Front half of the skin round a robot's upper arm. The same piece is to fit left and right arms: 4,000 a year. Datum: the shoulder's axis and the mid-plane of the arm's metal spine; sizes in mm.

- Spine: web 3 thick, up to 28 wide, with flanges up to 14 high in front. Screw holes of 3.9 at 58 and 134 below the shoulder.
- Rear half: meets this one on the mid-plane, with a rebate 2.2 deep that starts 1.2 inside the outline. Its screw seats put 2.5 of plastic behind the web.
- Shoulder cap: covers the top down to about 57 on the arm's axis; its edge slants from about 41 outboard to 72 inboard. Its inside lies 33.5 from the axis inboard, and about 35.4 outboard at the edge.
- Elbow: fixed, 182 below the shoulder. The forearm's knuckle, 46 wide, leaves forward at 25°.
- Chest: 39 inboard of the arm's axis.
- The spine takes the arm's load; the skin takes a child's grip.

Since the spine carries the load, this is only a skin: injection-moulded ABS, 2.5 mm thick. It is symmetrical from side to side, so one mould makes both arms.

The tube is 66 mm wide, which slips inside the shoulder cap with 0.5 mm inboard and about 2.5 mm outboard at the cap's edge, and its top edge at 26 mm stays hidden there. At the elbow it swells to 71 mm, still 3.5 mm clear of the chest. A fork 48 mm wide is cut from 165 mm down to the end, so the knuckle has 1 mm on each side.

Two bosses stand on the spine's web between its flanges. A 22 mm screw from behind passes 2.5 mm of plastic, the 3 mm web and a 4 mm lead, and bites for 12.5 mm. The wall is thinned to 1.75 mm round the bosses against sink marks. A lip along the seam enters the rear half's rebate. A fine groove rings the arm at 72 mm. It starts at the seam, so that the lip stays whole: a cutter that started 1 mm behind the seam would cut a window 1.2 mm wide and 1 mm high through the root of the lip on each side, an undercut that holds the part in a straight-pull mould.

The model, in build123d:

```python
"""Upper arm front."""

import math
from bisect import bisect
from functools import cache
from itertools import accumulate
from build123d import *

WALL = 2.5
DRAFT = 1.5
SHUT_OFF = 3  # lean of the open ends of shells, where the halves of their moulds shut on each other
END_RISE = math.tan(math.radians(SHUT_OFF))
LIP, MID = 2, 1.45  # height of the lip that locates one half shell in the other, and its distance from the outside
BIG, SMALL = 3.5, 2.9  # tapping screws for shells and for boards
PILOT = {BIG: 2.8, SMALL: 2.3}
BOSS_FLOOR, RELIEF, RELIEF_DRAFT = 1.75, 2, 10  # the wall is thinned to 0.7 of itself under a boss and so far round it
LINE = (1.2, 0.7)  # width and depth of the seam lines in the shells
WELL, WELL_FLOOR, CLEAR = 8, 2.5, 3.9  # bore, floor and hole of a screw well
UPPER = [(-26, 32.8, 32.8, 32.8, 2.1), (-70, 33, 33, 33, 2.1), (-140, 32.5, 32, 32, 2.2), (-150, 33, 32, 32, 2.3),
         (-160, 35, 33.5, 33.5, 3), (-182, 35.5, 33.5, 33.5, 4), (-196, 35, 29.5, 29.5, 4), (-206, 34, 21, 21, 4), (-211, 32, 11, 11, 4, END_RISE, END_RISE)]
UPPER_TIES, UPPER_RING, FORK_Y, FORK_W = (-58, -134), -72, -165, 24
SPINE_T = 3


def eased(rows, step):
    """Rows at even steps, on curves that pass through the given ones and never overshoot them."""
    gaps = [math.hypot(b[0] - a[0], max(abs(v - u) for u, v in zip(a[1:4], b[1:4]))) for a, b in zip(rows, rows[1:])]
    rates = [[(v - u) / h for u, v in zip(a, b)] for a, b, h in zip(rows, rows[1:], gaps)]
    slopes = [rates[0], *([2 * p * q / (p + q) if p * q > 0 else 0 for p, q in zip(a, b)] for a, b in zip(rates, rates[1:])), rates[-1]]
    count, out = round(sum(gaps) / step), []
    for i in range(count + 1):
        s, k = i * sum(gaps) / count, 0
        while k < len(gaps) - 1 and s > gaps[k]:
            s, k = s - gaps[k], k + 1
        t, h = s / gaps[k], gaps[k]
        out.append([(1 + 2 * t) * (1 - t) ** 2 * a + t * (1 - t) ** 2 * h * p + t * t * (3 - 2 * t) * b + t * t * (t - 1) * h * q
                    for a, b, p, q in zip(rows[k], rows[k + 1], slopes[k], slopes[k + 1])])
    return out


def arch(row, side, count):
    """Points across one half of a section, from seam to seam."""
    y, half, front, back, power, rise_front, rise_back, vee, middle, rib = row
    depth, rise = (front, rise_front) if side > 0 else (back, rise_back)
    lean, fine = math.tan(math.radians(DRAFT)) * depth, []
    for k in range(401):
        c, s = math.cos(k * math.pi / 400), math.sin(k * math.pi / 400) if k < 400 else 0
        across, out = math.copysign(abs(c) ** (2 / power), c), s ** (2 / power)
        x = (half - lean * out) * across
        z = depth * out + (rib * math.exp(-(x / (0.26 * depth)) ** 4) if side > 0 else 0)
        fine.append((middle + x, y + rise * z + vee * (across * across + 0.01) ** 0.75, side * z))
    run = [0, *accumulate(math.dist(a, b) for a, b in zip(fine, fine[1:]))]
    points = [Vector(fine[0])]
    for k in range(1, count):
        i = bisect(run, s := run[-1] * k / count) - 1
        points.append(Vector(fine[i]) + (Vector(fine[i + 1]) - Vector(fine[i])) * ((s - run[i]) / (run[i + 1] - run[i])))
    return [*points, Vector(fine[-1])]


def moved_in(rings, inset, sense, closed):
    """The rings of a skin, moved inward along its normals."""
    out, n = [], len(rings[0])
    for i, ring in enumerate(rings):
        before, after, moved = rings[max(i - 1, 0)], rings[min(i + 1, len(rings) - 1)], []
        for j, point in enumerate(ring):
            along = ring[(j + 1) % n] - ring[j - 1] if closed else Vector(0, 0, ring[1].Z * (1 - j)) if j in (0, n - 1) else ring[j + 1] - ring[j - 1]
            moved.append(point + along.cross(after[j] - before[j]).normalized() * (sense * inset))
        out.append(moved)
    return out


def flatten(rings, end, shifts):
    """Shifts the first (0) or last (-1) ring into its end's plane; the rings next to it follow part of the way."""
    for k, share in enumerate((1, 0.7, 0.42, 0.2, 0.06)):
        i = -1 - k if end else k
        rings[i] = [point + shift * share for point, shift in zip(rings[i], shifts)]


def skin_through(rings):
    return Face.make_surface_from_array_of_points(rings, tol=0.05, min_deg=3, max_deg=3)


@cache
def half_form(rows, side, inset=0, shut=(False, False), step=2.5, count=32):
    """The half of a sculpted body in front of (side 1) or behind (-1) its seam at z = 0, lofted along y; with inset, the room inside it."""
    rows = sorted([*row, *[0] * (10 - len(row))] for row in rows)
    for k, way in ((0, 1), (-1, -1)):  # draft on both ends
        rows[k][5:7] = [rise or way * (0.03 if shut[k] else END_RISE) for rise in rows[k][5:7]]
    rows = eased(rows, step)
    rings = moved_in([arch(row, side, count) for row in rows], inset, side, False)
    for k, way in ((0, 1), (-1, -1)):
        level, rise = rows[k][0] + way * inset * shut[k], rows[k][5 if side > 0 else 6]
        flatten(rings, k, [Vector(0, level + rise * abs(p.Z) - p.Y, 0) for p in rings[k]])
    skin = skin_through(rings)
    *ends, rim_a, rim_b = sorted(skin.edges(), key=lambda e: -abs((e @ 0.5).Z))
    chords = [Edge.make_line(e @ 0, e @ 1) for e in ends]
    flats = [Face(Wire(edges)) for edges in (*zip(ends, chords), (rim_a, rim_b, *chords))]
    return Solid(Shell([skin, *flats])).fix()


def seam_face(solid):
    """The flat side of a half body."""
    return Sketch([f for f in solid.faces().filter_by(GeomType.PLANE) if abs(f.center().Z) < 1e-3 and abs(f.normal_at().Z) > 0.999])


def seam_rebate(form, side):
    """The room for the other half's lip."""
    return Part([Solid.extrude(face, (0, 0, side * (LIP + 0.2))) for face in seam_face(form(side, MID - 0.25)).faces()])


def half_shell(form, side, lip=0):
    """A half body, hollowed to the wall. lip: 1 gives it the lip along its seam, -1 the rebate that takes it."""
    with BuildPart() as shell:
        add(form(side, 0))
        add(form(side, WALL), mode=Mode.SUBTRACT)
        if lip > 0:
            extrude((seam_face(form(side, MID)) - seam_face(form(side, WALL))).faces(), LIP, dir=(0, 0, -side))
        if lip < 0:
            add(seam_rebate(form, side), mode=Mode.SUBTRACT)
    return shell.part


def peg(x, y, z0, z1, d, draft=0.0):
    """A round peg of diameter d at z0, which grows by its draft toward z1."""
    length, at = abs(z1 - z0), Plane((x, y, z0), z_dir=(0, 0, z1 - z0))
    return Solid.make_cone(d / 2, d / 2 + length * math.tan(math.radians(draft)), length, at) if draft else Solid.make_cylinder(d / 2, length, at)


def pad(x, y, z0, z1, w, h, r=0.0, draft=DRAFT):
    """A rectangle with round corners at z0, which grows by its draft toward z1."""
    with BuildPart() as part:
        with BuildSketch(Plane((x, y, z0))):
            RectangleRounded(w, h, r) if r else Rectangle(w, h)
        extrude(amount=z1 - z0, taper=-draft)
    return part.part.solid()


def boss(x, y, tip, root, screw=BIG, lead=0):
    """A screw boss from its tip to beyond the wall, cored through. A long one starts with a wider lead, which steps its core pin."""
    start = tip + math.copysign(lead, root - tip)
    post = peg(x, y, tip, root, 2 * screw - 0.4 - 2 * lead * math.tan(math.radians(0.55)), 0.55) - peg(x, y, start, root, PILOT[screw], -0.55)
    return post - peg(x, y, start, tip, screw + 0.15, 0.55) if lead else post


def reliefs(room, places, screw=BIG):
    """Dishes inside a skin that shows, round the roots of its bosses, down to room. The root is then no thicker than the plain wall, and draws no sink mark."""
    dishes, reach = [], 12
    for x, y in places:
        root = max(hit.Z for hit, _ in room.find_intersection_points(Axis((x, y, 0), (0, 0, 1))))
        d = 2 * (screw + RELIEF - reach * math.tan(math.radians(RELIEF_DRAFT)))
        dishes.append(peg(x, y, root + reach, max(root - 2 * reach, 1), d, RELIEF_DRAFT))
    return within(room, dishes)


def well(x, y, tip, root):
    """The tube in which a screw's head sinks; well_bore() hollows it."""
    return peg(x, y, tip, root, WELL + 3.6, 0.6) - peg(x, y, tip, tip + math.copysign(WELL_FLOOR + 1, root - tip), CLEAR)


def well_bore(x, y, tip, root):
    return peg(x, y, tip + math.copysign(WELL_FLOOR, root - tip), root, WELL, 0.6)


def within(form, features):
    """Bosses, wells and ribs, cut off in the middle of the wall that they stand on."""
    return [solid for feature in features for solid in (feature & form).solids()]


def groove(form, side, y):
    """A fine line round a half body. It starts at the seam, and leaves the lip whole."""
    return pad(0, y, 0, side * 60, 120, LINE[0], 0, 0.6) - form(side, LINE[1])


def upper_arm_form(side, inset):
    return half_form(tuple(UPPER), side, inset, (True, False))


def spine_ties(side, places, reach, lead=0):
    """Bosses in the front half and wells in the back half, which clamp the spine between them."""
    return [boss(0, y, SPINE_T / 2, reach, BIG, lead) if side > 0 else well(0, y, -SPINE_T / 2, -reach) for y in places]


def spine_shell(form, side, places):
    """A half shell of the arm; the front one is relieved for its bosses."""
    shell = half_shell(form, side, side)
    return shell - reliefs(form(side, BOSS_FLOOR), [(0, y) for y in places]) if side > 0 else shell


def spine_bores(side, places, reach):
    return [well_bore(0, y, -SPINE_T / 2, -reach) for y in places if side < 0]


def upper_arm_openings(side):
    """The fork that takes the forearm's knuckle, and the screw wells."""
    return [pad(0, FORK_Y - 40, -side * 4, side * 40, 2 * FORK_W, 80, 2, 1), *spine_bores(side, UPPER_TIES, 40)]


side = 1

with BuildPart() as arm:
    add(spine_shell(upper_arm_form, side, UPPER_TIES))
    add(within(upper_arm_form(side, MID), spine_ties(side, UPPER_TIES, 40, 4)))
    add(upper_arm_openings(side), mode=Mode.SUBTRACT)
    add(groove(upper_arm_form, side, UPPER_RING), mode=Mode.SUBTRACT)

result = arm.part
```
